The turntable's stand has a hand opening in one side, for setting sensors and tightening cable glands. Please design its cover.

Take the middle of the wall and the top of the stand's foot plate as datum. The opening is 130 mm wide and 256 high with 30 mm corners, and its centre is 185 mm up. The wall is 10 mm mild steel and can be tapped. Stiffening gussets stand out from it: the lower pair leave 180 mm between them, and the upper pair start 345 mm up.

The stand isn't sealed, so the cover need not be airtight. It keeps hands and most of the paint mist out, carries no load, and comes off only for service, with a hand tool. One to a machine, 40 a year.

With no load and no pressure, a flat sheet is enough: 3 mm DC01, laser-cut and painted.

It measures 170 × 296 mm and overlaps the opening by 20 mm all round. That fits between the lower gussets with 5 mm to spare on each side, and its top edge, 333 mm up, stays 12 mm below the upper ones. The corners have a 10 mm radius.

Six 6.6 mm holes take M6 screws into the wall, at ±75 mm across and at 125 mm below, level with and 125 above the centre. Across the width they lie midway in the overlap, 10 mm from the opening's side and 10 from the door's edge. The middle pair keeps the long sides flat against the wall. A door that is seldom opened needs no hinge or latch.

The part in build123d (millimetres):

```python
"""Stand door."""

from build123d import *

CLEAR = {3: 3.4, 4: 4.5, 5: 5.5, 6: 6.6, 8: 9, 10: 11, 12: 13.5}
DOOR_Z = 185
DOOR = (170, 296)
DOOR_SCREWS = [(x, DOOR_Z + z) for x in (-75, 75) for z in (-125, 0, 125)]
SHEET_T = 3
DOWN = (Align.CENTER, Align.CENTER, Align.MAX)
CUT = Mode.SUBTRACT


def shifted(points, a, b):
    return [(u + a, v + b) for u, v in points]


def on(way, level, points=((0, 0),)):
    """Places on the face at that level which looks along way ("+X" to "-Z"); points give the other two coordinates."""
    k = "XYZ".index(way[1])
    out = tuple((1 if way[0] == "+" else -1) * (i == k) for i in range(3))
    return [Location(Plane((*p[:k], level, *p[k:]), (0, 1, 0) if k == 0 else (1, 0, 0), out)) for p in points]


def holes(places, d, depth):
    with Locations(*places):
        Cylinder(d / 2, depth, align=DOWN, mode=CUT)


def outline(points, radius=0.0):
    """A polygon with rounded corners."""
    area = sum(a[0] * b[1] - a[1] * b[0] for a, b in zip(points, [*points[1:], points[0]]))
    with BuildSketch() as sketch:
        Polygon(*(points if area > 0 else points[::-1]), align=None)
        if radius:
            fillet(sketch.vertices(), radius)
    return sketch.sketch


def rounded(w, h, radius, centre=(0, 0)):
    return outline(shifted([(-w / 2, -h / 2), (w / 2, -h / 2), (w / 2, h / 2), (-w / 2, h / 2)], *centre), radius)


with BuildPart() as door:
    extrude(rounded(*DOOR, 10, (0, DOOR_Z)), SHEET_T)
    holes(on("+Z", SHEET_T, DOOR_SCREWS), CLEAR[6], SHEET_T)

result = door.part
```
